This is the outer half of an insulator that brings three live pins through a heater tray's earthed front. The terminal nuts press on it. Datum: inner face of the front, middle pin; z outward.

- Front: outer face at z = 2.
- Pins at heights 40, 0 and -40: 19 mm shank up to z = 14, then an M12 stud, threaded from z = 17.
- The inner half sends a spigot of 28 mm round each pin, which ends at z = 8.
- Nuts have washers of 28 mm and are tightened with 5 N·m. They must draw this part onto the front, not onto the spigots.
- 400 V between pins: 5.5 of air and 6.3 of creepage at least.
- The front's folded rims leave 145 of height.
- Warm, dusty air. Yearly need: 800.

The nut's clamp load is about 5 / (0.2 x 0.012) = 2.1 kN. Under the washer, outside a 20 mm bore, that is a pressure of 7 MPa. The washer ends inside the socket's rim, though, so the 11 mm of ceramic above the socket also bends. The load stands at a radius of 12 mm, and the slab's support about 6 mm further out. For a ring of 20 mm inside and 34 outside, that gives 6 x 2,080 x 6 / (2π x 11² x 10 x ln 1.7) = 19 MPa of tension. Steatite bears 80 or more in bending, so it holds. Steatite is dry pressed and used as fired, so the bores have 1 mm of play. For the sockets that would be too little. Firing scatters by about 1% either way, so across the three spigots, 108 mm, the two halves can differ by 2.2 mm: 1.2 more than that play, and such a pair would not go together. The sockets therefore have 2.5 mm of play, which leaves 0.3 even then.

The base is a slab of 42 x 122 x 10 mm that rests on the front. Its three sockets are 30.5 mm wide and end at z = 9, 1 mm beyond the spigots. The slab therefore seats on the steel, and the spigots are never squeezed.

Round each pin a boss of 34 mm rises to z = 20. It holds the washer clear of the pin's shoulder at 14 and of the thread's start at 17, so the nut can pull tight. It also lengthens the outer way over the surface to the front: 8 mm down the boss and 10 down the slab's edge. The shortest way runs inside: 4 mm across the end of the spigot, whose bore is 20 too, and 6 down its side. That makes 10 mm, still over 6.3. Washers on neighbouring pins stay 12 mm apart.

CAD program (FreeCAD, mm):

```python
"""Bushing cap."""

import FreeCAD as App
import Part
from FreeCAD import Vector

SHEET = 2
LAYER_PITCH = 40
LAYERS = [LAYER_PITCH * k for k in (1, 0, -1)]
PIN_SHANK = 19
BUSHING_W, BUSHING_H, BUSHING_T, SPIGOT_D, SPIGOT_L, CAP_TOP = 42, 122, 10, 28, 8, 20
FIRED_PLAY = 1
SOCKET_PLAY = 2.5  # two fired halves can differ by 2.2 across the three spigots


def block(w, h, z0, z1, r):
    """Rectangular pad from z0 up to z1."""
    pad = Part.makeBox(w, h, z1 - z0, Vector(-w / 2, -h / 2, z0))
    corners = [e for e in pad.Edges if e.BoundBox.ZLength > (z1 - z0) / 2]
    return pad.makeFillet(r, corners)


def boss(d, z0, z1, at):
    return [Part.makeCylinder(d / 2, z1 - z0, Vector(x, y, z0)) for x, y in at]


def drill(shape, d, z0, z1, at):
    return shape.cut(boss(d, z0, z1, at))


poles = [(0, y) for y in LAYERS]
p = block(BUSHING_W, BUSHING_H, SHEET, SHEET + BUSHING_T, r=12)
p = p.multiFuse(boss(SPIGOT_D + 6, SHEET, CAP_TOP, poles)).removeSplitter()
p = drill(p, SPIGOT_D + SOCKET_PLAY, 0, SPIGOT_L + FIRED_PLAY, poles)
p = drill(p, PIN_SHANK + FIRED_PLAY, 0, CAP_TOP, poles)

result = p.removeSplitter()
Part.show(result)
```
